Needed: the inner cover for the right shin of a small fighting robot, 150 a year. It hides a metal spar and a cable, and should suggest an armoured knee joint.

Measure from the hip point on the spar's middle plane: u outward, f forward, w down the spar.
- The spar is 5 mm thick. Its edges (f) are −20 to 15 at w 132.4, −24 to 10 at w 140, −30 to 8 at w 185, −20 to 11 at w 222, and −10 to 17 from w 245 down.
- An outer cover meets this one at u = 0. Its posts start at the spar's outer face, at (f, w) = (−14, 180) and (4, 230), and take 2.9 × 16 mm tapping screws driven from the inner side. They want about 8 mm of grip.
- A 5 mm cable runs the whole length at about u = −7, f = −4, in at the bottom from behind and out at the top.
- Two M4 screw heads, 4 mm high, stand on the spar's inner face at f 3.5, w 256.5 and 267.5.
- The thigh ends at w = 132, and its knee cap hangs in front to w = 141, forward of f = 16.
- The base's deck is level and the leg leans 18°, so the deck lies at about w = 289 at the spar and w = 282 at u = −22.

The cover has to clamp to the spar while leaving a clear way for the cable. I print it in PA12 powder, since raised plates outside and posts inside would need a costly mould for 150 pieces. It is painted silver.

The shell runs from w 132.4 to 274, clear of thigh and deck, with walls of about 2 mm. Two 9.5 mm posts reach from the skin to the spar's inner face. Each has a 3 mm floor under the screw head and a 6.4 mm well to reach it. A 16 mm screw then passes 3 mm of floor and 5 mm of spar, and leaves 8 mm in the outer post.

Both end walls are cut away beside the spar for the cable. The lowest 14 mm of the rear wall are open too, from u = −2 to −15, where it comes in. The open inside also clears the M4 heads.

Two dished discs stand out to u = −28 and suggest knee pivots. They are part of the print, so they add no assembly.

The model, in FreeCAD:

```python
"""Shin inner right, as it stands on the robot: x to the robot's left, y to the rear, z up from the floor, the hip point at (-48, 3, 332).

It is drawn as the left one, with u, f, w as x, y, z, then set on the left leg and mirrored."""

import math
import FreeCAD as App
import Part
from FreeCAD import Vector

X, Z = Vector(1, 0, 0), Vector(0, 0, 1)
WALL = 2  # wall of the printed covers
CLEAR = {2: 2.4, 2.5: 2.9, 3: 3.4, 4: 4.5, 5: 5.5}  # ISO 273 medium
BOSS_D = 8
WELL_D = 6.4
WELL_FLOOR = 3
DRIVE_D = 42
HIP_Z = 332
HIP_POINT, LEG_TURN, LEG_SPLAY = (48, 3), 30, 18
SHIN = ((132.4, 23, 17, 15, 9, -35, -43, 14), (160, 25, 18, 15, 8, -42, -52, 15), (178, 24, 19, 12, 6, -36, -46, 15), (200, 25, 19, 12, 5, -28, -38, 14),
        (222, 23, 17, 15, 7, -16, -26, 13), (252, 21, 15, 21, 14, -8, -16, 13), (274, 22, 16, 24, 16, -9, -17, 14))
KNEE_PLATE = ((12, 19, 143), (12, 18, 168), (17, 14, 141), (17, 13, 171), (12, 13, 143), (12, 12, 168))
KNEE_WING = ((18, 16, 146), (23, 15, 146), (18, 15, 167), (23, 13, 167), (26, 4, 143), (26, 4, 170), (21, 4, 143), (21, 4, 170))
KNEE_RIBS, KNEE_RIB = (5, 16), (5, 5, 14, 12, 178)
KNEE_PIVOTS = ((1, 158, 9), (-31, 154, 9))
SHIN_PLATE = ((24, 13, 186), (21, 17, 192), (28, 13, 208), (22, 20, 208), (19, 20, 222), (13, 25, 240), (15, 17, 245), (24, 5, 190), (24, 5, 210), (12, 12, 243))
SHIN_FIN = ((22, 12, 208), (27, 10, 212), (20, 14, 238), (24, 11, 234), (26, -2, 208), (22, -4, 206), (22, 3, 232))
LEG_SCREWS = ((-14, 180), (4, 230))  # f, w
SPAR_T = 5
SPAR = ((22, -19, 9), (60, -18, 16), (95, -14, 22), (122, -14, 22), (140, -24, 10), (185, -30, 8), (222, -20, 11), (245, -10, 17), (286, -10, 17))  # w, rear, front


def polar(r, angle, z=0.0):
    return Vector(r * math.cos(math.radians(angle)), r * math.sin(math.radians(angle)), z)


def both(corners):
    """The corners of a left half, and those of the right."""
    return [*corners, *((-c[0], *c[1:]) for c in reversed(corners) if c[0])]


def peg(at, along, d, length):
    return Part.makeCylinder(d / 2, length, at, along)


def block(low, high):
    return Part.makeBox(*(b - a for a, b in zip(low, high)), Vector(*low))


def faceted(corners):
    """The body that the corners span."""
    points = [Vector(*c) for c in corners]
    count = len(points)
    found, faces = set(), []
    for i in range(count):
        for j in range(i + 1, count):
            for k in range(j + 1, count):
                normal = (points[j] - points[i]).cross(points[k] - points[i])
                if normal.Length < 1e-6:
                    continue
                normal.normalize()
                heights = [normal.dot(p - points[i]) for p in points]
                if min(heights) < -1e-6 and max(heights) > 1e-6:
                    continue
                members = tuple(n for n, h in enumerate(heights) if abs(h) <= 1e-6)
                if members in found:
                    continue
                found.add(members)
                rim = [points[n] for n in members]
                centre = Vector(0, 0, 0)
                for p in rim:
                    centre = centre + p * (1 / len(rim))
                across = rim[0] - centre
                up = normal.cross(across)
                rim.sort(key=lambda p: math.atan2((p - centre).dot(up), (p - centre).dot(across)))
                faces.append(Part.Face(Part.makePolygon([*rim, rim[0]])))
    return Part.makeSolid(Part.makeShell(faces))


def other(corners):
    return tuple((-c[0], *c[1:]) for c in corners)


def screw_well(at, along, floor=WELL_FLOOR, depth=60, d=WELL_D):
    """From a seating face outward: the screw's hole, then the well for its head."""
    return [peg(at - along, along, CLEAR[3], floor + 1), peg(at + along * floor, along, d, depth - floor)]


def inset(corners, z, amount):
    """A closed wire at height z, its sides moved inward; the corners run clockwise."""
    points = [Vector(x, y, z) for x, y in corners]
    inward = [(b - a).cross(Z).normalize() for a, b in zip(points, [*points[1:], points[0]])]
    moved = []
    for k, p in enumerate(points):
        before, after = inward[k - 1], inward[k]
        moved.append(p + (before + after) * (amount / (1 + before.dot(after))))
    return Part.makePolygon([*moved, moved[0]])


def leg_body(rows, wall=0):
    """The lofted leg between its rows, or the room in it."""
    sections = []
    for k, (w, half, face, front, side_front, side_rear, rear, back) in enumerate(rows):
        end = wall * ((k == 0) - (k == len(rows) - 1))
        corners = both([(face, front), (half, side_front), (half, side_rear), (back, rear)])
        sections.append(inset(corners, w + end, 1.1 * wall))
    return Part.makeLoft(sections, True, True)


def knee_pivot(at, along, r):
    """A round cap with a bevelled rim and a dished middle."""
    cap = Part.makeCylinder(r, 7, at + along * 20, along)
    cap = cap.fuse(Part.makeCone(r, r - 1.5, 1, at + along * 27, along))
    return cap.cut(Part.makeCone(r / 2, r / 2 + 1, 1.5, at + along * 26.5, along))


way = X * -1

# the leg with its plates, ribs and pivots
parts = [faceted(both(KNEE_PLATE)), faceted(both(SHIN_PLATE)), faceted(other(KNEE_WING)), faceted(other(SHIN_FIN))]
length, width, height, rib_f, rib_w = KNEE_RIB
for u in KNEE_RIBS:
    parts.append(Part.makeBox(length, width, height, Vector(-u - length / 2, rib_f - width / 2, rib_w - height / 2)))
for f, w, r in KNEE_PIVOTS:
    parts.append(knee_pivot(Vector(0, f, w), way, r))
half_leg = leg_body(SHIN)
for part in parts:
    half_leg = half_leg.fuse(part)
half_leg = half_leg.removeSplitter()

# hollow the leg and keep its inner half
spar = [Vector(-SPAR_T / 2 - 1, front + 1, w) for w, _, front in SPAR] + [Vector(-SPAR_T / 2 - 1, rear - 1, w) for w, rear, _ in SPAR[::-1]]
for tool in (
    leg_body(SHIN, WALL),
    block((-15, -7, SHIN[0][0] - 1), (0, 7, SHIN[-1][0] + 1)),  # way for the feed
    block((-15, -DRIVE_D, SHIN[-1][0] - 14), (-2, 0, SHIN[-1][0] + 1)),
    Part.Face(Part.makePolygon([*spar, spar[0]])).extrude(X * (SPAR_T + 2)),
    block((-0.15, -100, 100), (60, 100, 300)),
):
    half_leg = half_leg.cut(tool)

# the bosses that seat on the spar
for f, w in LEG_SCREWS:
    at = Vector(0, f, w) + way * (SPAR_T / 2)
    above, below = [row for row in SHIN if row[0] <= w][-1], [row for row in SHIN if row[0] > w][0]
    half = above[1] + (below[1] - above[1]) * (w - above[0]) / (below[0] - above[0]) - 0.6
    half_leg = half_leg.fuse(peg(at, way, BOSS_D + 1.5, half - SPAR_T / 2 - 0.2))
    for tool in screw_well(at, way):
        half_leg = half_leg.cut(tool)
half_leg = half_leg.removeSplitter()

# level and outward, forward, square to the spar, and down the spar
out, forward = polar(1, LEG_TURN), polar(1, LEG_TURN - 90)
lean = math.radians(LEG_SPLAY)
square, down = out * math.cos(lean) + Z * math.sin(lean), out * math.sin(lean) - Z * math.cos(lean)
on_leg = App.Placement(Vector(*HIP_POINT, HIP_Z), App.Rotation(square, forward, down, "ZXY"))

piece = Part.makeCompound([half_leg.transformed(on_leg.toMatrix())])
result = piece.mirror(Vector(0, 0, 0), X)
Part.show(result)
```
